A rail shuttle's drive wheel slides onto its axle against a shoulder, and this part keeps it there. An M12 cap screw with a head 18 mm across goes into the axle's end; around it the wheel's boss is 56 mm in outside diameter with a 34 mm opening, its face stands 1 mm beyond the axle's end, and a keyway cuts the bore out to a radius of 19.3 mm. A key takes the torque, which leaves the screw's clamping and up to 1 kN of sideways scrub; we fit 120 a year.

The screw head is smaller than the opening in the boss, so something has to bridge from one to the other. A plain ring does it.

I make it 50 mm across. It then bears on the boss from 17 to 25 mm radius, covers the end of the keyway, and stays 3 mm inside the boss's edge. The hole is 13.5 mm, the normal clearance for M12. At 6 mm thick it carries the clamping across the 1 mm gap to the axle's end without resting on it, as long as the screw is tightened to 20 N m and no more, with medium thread lock. That clamps with about 8 kN, eight times the scrub, and bends the ring to about 230 N/mm² at the edge of its hole; C45 bar of this size yields from about 305. The usual full torque for an M12 screw of class 8.8 gives about 40 kN and would dish the ring for good.

C45 bar is turned, drilled and parted off, then the second face is cleaned up so that both are flat and parallel. The outer edge has a 1 mm chamfer on the screw's side.

The part in CadQuery (millimetres):

```python
"""End washer."""

import cadquery as cq

CLEAR = {3: 3.4, 4: 4.5, 5: 5.5, 6: 6.6, 8: 9, 10: 11, 12: 13.5}  # ISO 273 clearance holes
END_WASHER = (50, 6)

d = END_WASHER[0]
bore = CLEAR[12]
t = END_WASHER[1]

result = (
    cq.Workplane("XY")
    .circle(d / 2)
    .extrude(t)
    .faces(">Z")
    .chamfer(1)
    .cut(cq.Workplane("XY").circle(bore / 2).extrude(t))
)
```
